Two upright pins, 168.5 mm apart, guide a 3.5 kg pressure plate as an operator lowers it by its handles. Datum: the top face of the nest that holds the pins.

- Nest: 20 mm thick, with a 10 mm through hole. A recess 14 mm in diameter and 3.5 mm deep underneath is closed by the plate below.
- The pressure plate has hardened bushes, bore 10 mm. When seated, the bore runs from 9 to 17 mm up, with a flared mouth below it. The plate's underside is then 0.5 mm up. It has 13 mm holes below the bushes, and 14 mm holes for the clamp heads, which are 11 mm across, rounded to 5 mm at the top, and up to 175 mm from the line through the pins. Above these holes, the heads pass slots with 1 mm a side.
- Seated position of the plate at each pin: ±0.15 mm.
- Clamp heads stand 26 mm high during loading. The plate must be guided before it reaches them.
- The plate often comes down tilted and must not jam.
- Knocks of about 35 N at the tip.
- Make 100 a year.

Jamming is the main risk: a long close fit would catch a tilted plate. The pin therefore fits its bush only at the end of travel. A 9.8 mm land reaches 11 mm above the nest and fills the lowest 2 mm of the bore, which holds the plate to ±0.1 mm. Above that, the pin narrows to 7.8 mm and leaves the bush free to tilt.

The tip is 40 mm up, 14 mm above the clamp heads, and tapers to 6 mm so that it finds the hole easily. A 35 N knock there gives about 20 MPa where the pin has narrowed to 7.8 mm, 26 mm below the tip, still little for hardened O1.

The pin's height lets it guide the plate before it reaches the clamp heads. When the plate's underside meets them at 26 mm, the bore starts at 34.5 mm, and a 32 mm tip would end 2.5 mm below it. Only the 13 mm hole below the bush would then hold the plate, to ±2.6 mm, while the heads have 1.5 mm a side. The pin therefore keeps its 7.8 mm up to 36 mm, 1.5 mm into the bore. The bore then holds the plate to ±1.1 mm at each pin as it meets the heads. The plate can still turn a little, which puts the farthest heads up to 2.5 mm out, but their rounded tops enter the 14 mm holes with up to 4.5 mm of error. At the slots the operator may still have to shift the plate slightly.

The pin is turned from O1, hardened and ground, with a centre hole in the tip. Its 10.03 mm seat presses into the nest from below. A collar 13 mm in diameter and 3 mm high sets the height and is shut in by the plate underneath.

The model, in build123d:

```python
"""Guide pin."""

import math
from build123d import *

BASE_T = 20
CARRIER_T = 25
LEAD_IN = 0.5
PILLAR_L = 105
PRESS = 0.03
NEST_T = 20
DECK_T = 0.5
PAD_T = 8
FACING_T = 0.5
CARRIER_Z = BASE_T + PILLAR_L
NEST_Z = CARRIER_Z + CARRIER_T
DECK_Z = NEST_Z + NEST_T
FACING_Z = DECK_Z + DECK_T
PAD_Z = FACING_Z + FACING_T
PLATE_Z = PAD_Z + PAD_T
GUIDE_D = 10
GUIDE_PLAY = 0.2
CENTRE_HOLE = 2.5
GUIDE_LAND, GUIDE_NOSE = PLATE_Z + 2 - DECK_Z, [(7.8, 14), (7.8, 36), (6, 40)]  # diameters at heights above the nest; the 7.8 is in the bush before the plate meets the clamp heads
CENTRE_DEPTH = CENTRE_HOLE * math.cos(math.pi / 6)
COLLAR = 3
COLLAR_H = 3
SINK_H = 3.5
PIN_GRIP = NEST_T - SINK_H
PIN_SEAT_L = PIN_GRIP - 3 * LEAD_IN
TOP = (Align.CENTER, Align.CENTER, Align.MAX)


def half_section(*points):
    """A closed outline of (radius, z), to be revolved about z."""
    return Plane.XZ * Face(Wire.make_polygon([(r, z, 0) for r, z in points]))


def collared_pin(d, play, land, nose):
    """Half section of a pin with a collar, a press seat, a land and a tapered nose; z = 0 is the collar's shoulder."""
    collar, seat, r = (d + COLLAR) / 2, (d + PRESS) / 2, (d - play) / 2
    return [(0, -COLLAR_H), (collar, -COLLAR_H), (collar, 0), (seat, 0), (seat, PIN_SEAT_L - 2 * LEAD_IN), (r, PIN_SEAT_L), (r, PIN_GRIP + land),
            *[(across / 2, PIN_GRIP + height) for across, height in nose], (0, PIN_GRIP + nose[-1][1])]


GUIDE_PIN = (GUIDE_D, GUIDE_PLAY, GUIDE_LAND, GUIDE_NOSE)

with BuildPart() as pin:
    revolve(half_section(*collared_pin(*GUIDE_PIN)), Axis.Z)
    with Locations((0, 0, PIN_GRIP + GUIDE_NOSE[-1][1])):
        Cone(0, CENTRE_HOLE / 2, CENTRE_DEPTH, align=TOP, mode=Mode.SUBTRACT)

result = pin.part
```
